Two round caps close the service openings at a robot's shoulder and elbow. Both use the same seal, turned to suit. Dust and splashes must stay out, also along the screws. Datum: the cap's axis.

- The cap's rim is Ø87.6 outside with a wall of 2.3, and stands in a Ø88 pocket.
- The opening under it is Ø81, with three lugs reaching inward.
- Three screw bosses stand on a 75 mm circle, 120° apart. Each is about Ø9.4, and a foot of Ø5.6 at most runs on through the joint into a lug.
- Hard stops in the bosses hold the faces 1 mm apart.
- The caps are opened for service.
- 3,000 a year.

The stops fix the gap at 1 mm, so the sheet's thickness sets the squeeze. I take closed-cell foam of 1.5 mm, which is pressed by a third and springs back after service.

A plain ring would seal the rim, but the three screws stand inside it and would each be a leak of their own. So the ring carries an eye under every boss: Ø9.6, with a 5.6 mm hole that fits round the boss's foot. This leaves 2 mm of foam round each foot, and the feet also hold the gasket in place while the cap goes on.

The ring itself is 3.1 mm wide, from radius 40.7 to 43.8, so it lies under the whole rim and stays out of the opening. The notches where the eyes meet it are rounded by 1 mm against tearing. It is die cut in one piece, and its three-fold shape fits either cap.

The part in CadQuery (millimetres):

```python
"""Cap gasket."""

from math import hypot

import cadquery as cq

GASKET_SHEET = 1.5

rim = 43.8
screws = 37.5

ring = cq.Workplane("XY").circle(rim).circle(rim - 3.1).extrude(GASKET_SHEET)
lugs = cq.Workplane("XY").polarArray(screws, 0, 360, 3).circle(4.8).extrude(GASKET_SHEET)
holes = cq.Workplane("XY").polarArray(screws, 0, 360, 3).circle(5.6 / 2).extrude(GASKET_SHEET)

# the corners where the screw lugs meet the inside of the ring
result = (
    ring.union(lugs)
    .edges("|Z")
    .filter(lambda e: abs(hypot(e.Center().x, e.Center().y) - (rim - 3.1)) < 0.01)
    .fillet(1)
    .cut(holes)
)
```
